- Fixed horizontal tail on top of a glider's fin; with its elevator at least 0.08 m². Datum: on the chord plane, 2 mm ahead of the root's leading edge, x aft, z up.
- Rests on a flat seat at z = -10.5, 46 x 44 mm, centred at x = 56, with a narrow part up to 24 mm wide that runs from x = 17.5 to 95. Two M3 screws at x = 33 and 71, through bushes 9 mm across and 19.5 mm high with 14 mm flanges on top.
- Elevator: 486 mm long, 11 mm thick, hinged in the upper skin at x = 134; hinge points at y = ±60 and ±205.
- Spar: carbon tube 4 x 2 x 470 mm.
- Servo 22.8 x 12.2 x 28.5 mm under the right half, with its shaft 54 mm ahead of the hinge. It works the elevator's horn at y = 76, whose eye lies 24.5 mm below the hinge. Its lead plugs into the fin at x = 85 and needs slack, so that the tail can be lifted and unplugged.
- Up to 15 N at 20 m/s. 3,000 a year.

Half of the 15 N acts about 130 mm out, so the middle sees 1 N m. The carbon tube can take that alone at some 170 MPa, and the rest can be light moulded EPO foam.

Span is 556 mm. The chord with the elevator runs from 191 mm at the root to 142 mm near the tips, which gives about 0.09 m². The section is symmetric, 18 mm thick at the root.

That isn't deep enough for the bushes, so a fairing in the middle swells to 13 mm above the chord plane and sinks their flanges about 3 mm below the skin. Underneath, a 46 x 44 mm pad matches the seat's broad part and flares out at 30° into the wing, to spread rolling loads. Ahead of it the fairing is cut flat at z = -10.5 and lies on the seat's narrow part.

Spar groove, servo bed and a 21 x 70 mm well for the lead's loop all open downwards, so the lower mould half forms them and the upper skin stays closed there. The hinge holes are drilled afterwards.

The model, in CadQuery:

```python
"""Tailplane."""

import math
import cadquery as cq

GLUE = 0.1  # room for glue round what is bedded in foam
SKIN = 1.5  # wall of the injection mouldings
EDGE = 3.2
FIN_X = 972
HALF_FOIL = [(1, 0.71), (0.9, 0.79), (0.78, 0.88), (0.63, 0.965), (0.47, 1), (0.31, 0.955), (0.16, 0.78), (0.08, 0.59), (0.025, 0.35)]
SYMMETRIC = [*HALF_FOIL, (0, 0), *[(s, -t) for s, t in HALF_FOIL[::-1]]]  # NACA 00 series
FIN_TOP = 258
SEAT_T = 2.5
SEAT_SCREWS = (177, 215)
SEAT_EARS = (200, 46, 44)  # the seat's broad part, which carries the tailplane against rolling: x from the nose of the fin's foot, length, width
TAIL_DROP = 10.5  # of its pad under the chord
TAIL_AT = (1116, 0, FIN_TOP + SEAT_T + TAIL_DROP)
TAIL_HINGE, TAIL_KNEE, TAIL_CHORD, ELEVATOR_T, ELEVATOR_L = 134, 122, 193, 11, 486
TAIL_SLOPE = (ELEVATOR_T - EDGE) / 2 / (TAIL_CHORD - TAIL_HINGE)
TAIL_KNEE_T = ELEVATOR_T / 2 + TAIL_SLOPE * (TAIL_HINGE - TAIL_KNEE)
TAIL_ROWS = [(0, 2, TAIL_KNEE, TAIL_CHORD, 0, 9, TAIL_KNEE_T), (248, 51, TAIL_KNEE, TAIL_CHORD, 0, 6.9, TAIL_KNEE_T)]
TAIL_TIP_ROWS = [TAIL_ROWS[-1], (262, 58, 125, TAIL_CHORD, 0, 6.2, 5.6), (272, 76, 136, TAIL_CHORD, 0, 4.8, 4.2), (278, 120, 160, 191, 0, 2.6, 2.2)]
FAIRING_ROWS = [(-2, 3, -2.5, 2.5, 0, 2, 2), (3, 8, -7, 6.5, 0, 2.2, 2.6), (18, 12, -12, 10.5, 0, 2.4, 4), (50, 13, -13, 13, 0, 2.6, 5), (95, 12, -12, 11.5, 0, 2.6, 5), (124, 9, -7.5, 7.5, 0, 2.6, 3)]
ELEVATOR_Y = 76  # its horn
TAIL_SPAR = (108, -3.6, 4, 470)  # x, z, diameter, length
TAIL_WELL = (80, 101, -34, 36)  # for the elevator's plug and the slack of its lead: from x, to x, from y, to y
BUSH_D = 9
BUSH_FLANGE = 14
BUSH_H = 19.5
TAIL_SCREWS = [FIN_X + x - TAIL_AT[0] for x in SEAT_SCREWS]
HINGE_GAP = 0.5
END_GAP = 1.5
HINGE_D = 2.5
HINGE_ARM = 17
HINGE_DIVE, HINGE_POCKET = 20, (5.5, 4, 2.2)  # angle of each arm to the skin; room of the knuckle along, across and under the arm
HINGE_HOLE_D, HINGE_HOLE_L, DRILL_POINT = HINGE_D + 2 * GLUE, HINGE_ARM + 0.3, 118
ELEVATOR_HINGES = (-205, -60, 60, 205)
HORN_R = 24.5
ARM_R = 15.2
LINK_L = 54
SERVO_DEEP = HORN_R - ARM_R
ROD_STEP = 7.2
ROD_Y = -3.6
SERVO_L = 22.8
SERVO_W = 12.2
SERVO_EARS = 32.3
SERVO_EAR_T = 2.5
SERVO_UP = 6.8
SERVO_DOWN = 15.9
SERVO_AXIS = 6.1
SERVO_ARM = 14.25
SERVO_LEAD = -11.9
SERVO_Y = ROD_Y - ROD_STEP / 2 - SERVO_ARM
LEAD_SOCKET = (10.6, 4.4, 17)
SOCKET_X = -42
SOCKET_Y = -54
ELEVATOR_LINK = (TAIL_HINGE, ELEVATOR_Y, ELEVATOR_T / 2)
ARM_TILT = math.radians(HINGE_DIVE) - math.atan(TAIL_SLOPE)  # of the hinge arms, down towards the nose


def resample(rows, count):
    """Rows at even steps, on curves that pass through the given ones without overshoot."""
    steps = [math.hypot(b[0] - a[0], max(abs(v - u) for u, v in zip(a[1:5], b[1:5]))) for a, b in zip(rows, rows[1:])]
    rates = [[(v - u) / h for u, v in zip(a, b)] for a, b, h in zip(rows, rows[1:], steps)]
    slopes = [rates[0], *([2 * p * q / (p + q) if p * q > 0 else 0 for p, q in zip(a, b)] for a, b in zip(rates, rates[1:])), rates[-1]]
    out = []
    for i in range(count):
        s, k = i * sum(steps) / (count - 1), 0
        while k < len(steps) - 1 and s > steps[k]:
            s, k = s - steps[k], k + 1
        t, h = s / steps[k], steps[k]
        out.append([(1 + 2 * t) * (1 - t) ** 2 * a + t * (1 - t) ** 2 * h * p + t * t * (3 - 2 * t) * b + t * t * (t - 1) * h * q for a, b, p, q in zip(rows[k], rows[k + 1], slopes[k], slopes[k + 1])])
    return out


def running_total(lengths):
    total = [0.0]
    for length in lengths:
        total.append(total[-1] + length)
    return total


def pear(row):
    """The right half of a pear-shaped section across X."""
    x, half, low, high, widest, above, below = row
    fine = []
    for k in range(401):
        turn = math.pi * (k / 400 - 0.5)
        power, rise = (2 / above, high - widest) if turn > 0 else (2 / below, low - widest)
        up, out = abs(math.sin(turn)) ** power, math.cos(turn) ** power if 0 < k < 400 else 0
        fine.append(cq.Vector(x, half * out, widest + rise * up))
    run = running_total((b - a).Length for a, b in zip(fine, fine[1:]))
    points, i = [fine[0]], 0
    for k in range(1, 16):
        s = run[-1] * k / 16
        while run[i + 1] <= s:
            i += 1
        points.append(fine[i] + (fine[i + 1] - fine[i]) * ((s - run[i]) / (run[i + 1] - run[i])))
    points.append(fine[-1])
    ways = [cq.Vector(0, way * run[-1] / 16, 0) for way in (1, -1)]
    flank = cq.Edge.makeSpline(points, tangents=ways, parameters=[float(k) for k in range(17)], scale=False)
    return cq.Wire.assembleEdges([flank, cq.Edge.makeLine(points[-1], points[0])])


def foil(row):
    """An aerofoil across Y: nose curve, lower run, trailing edge and upper wedge."""
    station, nose, knee, tail, low, thick, at_knee = row
    points = [
        cq.Vector(nose + (knee - nose) * s, station, low + t * (thick * (1 - s**3) + at_knee / SYMMETRIC[0][1] * s**3))
        for s, t in SYMMETRIC
    ]
    top, bottom = cq.Vector(tail, station, low + EDGE / 2), cq.Vector(tail, station, low - EDGE / 2)
    run = running_total(math.hypot(b[0] - a[0], (b[1] - a[1]) / 8) for a, b in zip(SYMMETRIC, SYMMETRIC[1:]))
    ways = [(points[0] - top).normalized() * (knee - nose), (bottom - points[-1]).normalized() * (knee - nose)]
    return cq.Wire.assembleEdges([
        cq.Edge.makeSpline(points, tangents=ways, parameters=run, scale=False),
        cq.Edge.makeLine(points[-1], bottom),
        cq.Edge.makeLine(bottom, top),
        cq.Edge.makeLine(top, points[0]),
    ])


def loft(sections, ruled=False):
    return cq.Workplane(obj=cq.Solid.makeLoft(sections, ruled))


def block(x0, x1, y0, y1, z0, z1):
    return cq.Workplane("XY").box(x1 - x0, y1 - y0, z1 - z0, centered=False).translate((x0, y0, z0))


def spar_channel(x, z, d, y0, y1):
    """A round-bottomed channel, open below, for a tube along Y."""
    width = d + 2 * GLUE
    return cq.Workplane("XZ", origin=(x, y0, z - 10)).slot2D(20 + width, width, 90).extrude(y0 - y1)


def servo_pocket():
    """The bed of a servo that lies on its side, with its ears, the well of its arm, the notch of its lead and the trough that takes the lead on."""
    mid = SERVO_AXIS - SERVO_L / 2
    bed = (-LINK_L, SERVO_Y, SERVO_W / 2 + GLUE - SERVO_DEEP)
    pocket = (
        cq.Workplane("XY", origin=bed)
        .moveTo(mid, (SERVO_UP - SERVO_DOWN) / 2)
        .rect(SERVO_L + 2 * GLUE, SERVO_UP + SERVO_DOWN + 2 * GLUE)
        .extrude(-24)
    )
    ears = (
        cq.Workplane("XY", origin=bed)
        .moveTo(mid, SERVO_EAR_T / 2)
        .rect(SERVO_EARS + 2 * GLUE, SERVO_EAR_T + 2 * GLUE)
        .extrude(-24)
    )
    arm = cq.Workplane("XY", origin=bed).moveTo(0, SERVO_UP + 6.5).rect(30, 13).extrude(-24).edges("|Z").fillet(2)
    lead = cq.Workplane("XY", origin=bed).moveTo(SERVO_AXIS + 3, SERVO_LEAD).rect(12, 9).extrude(-24).edges("|Z").fillet(2)
    trough = (
        cq.Workplane("XY", origin=(SOCKET_X, SOCKET_Y + 5, LEAD_SOCKET[1] / 2 + GLUE - SERVO_DEEP))
        .rect(LEAD_SOCKET[0] + 2 * GLUE, 38)
        .extrude(-20)
        .edges("|Z")
        .fillet(2)
    )
    return pocket.union(ears).union(arm).union(lead).union(trough).translate(ELEVATOR_LINK)


def hinge_pocket(y):
    """Moulded room for the knuckle, with a wall square to the arm for the drill."""
    length, width, under = HINGE_POCKET
    c, s = math.cos(ARM_TILT), math.sin(ARM_TILT)
    low, high = ((-length * c - z * s, -length * s + z * c) for z in (-under, 6))
    return (
        cq.Workplane("XZ", origin=(TAIL_HINGE, y - width / 2, ELEVATOR_T / 2))
        .polyline([(0, -under / c), low, high, (0, high[1])])
        .close()
        .extrude(-width)
    )


def hinge_hole(y):
    r = HINGE_HOLE_D / 2
    c, s = math.cos(ARM_TILT), math.sin(ARM_TILT)
    along_arm = cq.Plane(origin=(TAIL_HINGE, y, ELEVATOR_T / 2), xDir=(-c, 0, -s), normal=(-s, 0, c))
    return (
        cq.Workplane(along_arm)
        .polyline([
            (HINGE_POCKET[0] - 1, 0),
            (HINGE_HOLE_L + r / math.tan(math.radians(DRILL_POINT / 2)), 0),
            (HINGE_HOLE_L, r),
            (HINGE_POCKET[0] - 1, r),
        ])
        .close()
        .revolve(360, (0, 0, 0), (1, 0, 0))
    )


tail = (
    loft([foil(row) for row in TAIL_ROWS], ruled=True)
    .union(loft([foil(row) for row in resample(TAIL_TIP_ROWS, 8)]))
    .union(loft([pear(row) for row in resample(FAIRING_ROWS, 14)]))
    .cut(block(-10, 200, -20, 20, -20, -TAIL_DROP))
    .mirror("XZ", union=True)
)

# the pad that lies on the seat's ears
ears_plan = cq.Sketch().rect(SEAT_EARS[1], SEAT_EARS[2]).vertices().fillet(8)
pad = (
    cq.Workplane("XY", origin=(FIN_X - TAIL_AT[0] + SEAT_EARS[0], 0, -TAIL_DROP))
    .placeSketch(ears_plan)
    .extrude(6, taper=-30)
)
tail = tail.union(pad)

screws = [(x, 0) for x in TAIL_SCREWS]
flange_z = BUSH_H - SKIN - TAIL_DROP
tail = tail.cut(
    cq.Workplane("XY", origin=(0, 0, -15)).pushPoints(screws).circle(BUSH_D / 2 + GLUE).extrude(30)
).cut(
    cq.Workplane("XY", origin=(0, 0, flange_z)).pushPoints(screws).circle(BUSH_FLANGE / 2 + GLUE).extrude(15 - flange_z)
)

for y in ELEVATOR_HINGES:
    tail = tail.cut(hinge_pocket(y))

x, z, d, length = TAIL_SPAR
reach = ELEVATOR_L / 2 + END_GAP
tail = (
    tail.cut(block(TAIL_HINGE - HINGE_GAP, TAIL_CHORD + 5, -reach, reach, -20, 15))
    .cut(spar_channel(x, z, d, -length / 2 - 1, length / 2 + 1))
    .cut(servo_pocket())
    .cut(block(*TAIL_WELL, -20, 0.5).edges("|Z").fillet(3))
)

for y in ELEVATOR_HINGES:
    tail = tail.cut(hinge_hole(y))

result = tail
```
